Each leaf of a welding cell's door has a filter window, and its pane gets scratched and spattered until the owner replaces it. This part holds the pane against the inside of the door skin. Datum: the window's centre.
- Opening in the skin: 388 mm wide, 674 high, corner radius 60.
- Pane: polycarbonate, 3 mm thick, 444 x 730 mm, corner radius 88.
- Six M4 studs stand out of the skin through the pane, at x = ±210 and y = -250, 0 and 250.
- The view must not get smaller.
- It faces the arc, with heat and spatter.
- A pane change should need one spanner.
- Two per cell, 300 a year.

The pane needs pressing evenly along its border by something that arc heat doesn't soften. A flat ring of 1.5 mm DC01 sheet does it along the tall sides, laser-cut with no bends.

Its opening matches the skin's, 388 x 674 mm, so the view stays whole. Its outside matches the pane, which leaves a band 28 mm wide all round and covers the plastic's edge. Six 5 mm holes drop over the M4 studs with 0.5 mm of room all round. To change a pane, the owner takes off six nuts, lifts the ring away and puts it back on the new one.

The studs stand only along the two tall sides. Across the top and bottom, the flat ring only lies on the pane and doesn't press it: a newton or two in the middle bends it half a millimetre away. The six studs through the pane are enough to hold it, but it is not a seal. To press the pane evenly there too, the skin needs two more M4 studs, at x = 0 and y = ±353, with holes to match in pane and ring.

The part in CadQuery (millimetres):

```python
"""Window frame."""

import cadquery as cq


def grid(us, vs):
    return [(u, v) for u in us for v in vs]


def both(size, centre=0):
    return (centre - size, centre + size)


LEAF_T = 1.5
WINDOW = (388, 674, 60)
WINDOW_STUDS = grid(both(WINDOW[0] / 2 + 16), (-250, 0, 250))


def make_window_frame():
    w, h, r = WINDOW
    opening = cq.Workplane("XY").rect(w, h).extrude(LEAF_T).edges("|Z").fillet(r)
    return (
        cq.Workplane("XY")
        .rect(w + 2 * 28, h + 2 * 28)
        .extrude(LEAF_T)
        .edges("|Z")
        .fillet(r + 28)
        .cut(opening)
        .faces(">Z")
        .workplane(origin=(0, 0, LEAF_T))
        .pushPoints(WINDOW_STUDS)
        .hole(5)
    )


result = make_window_frame()
```
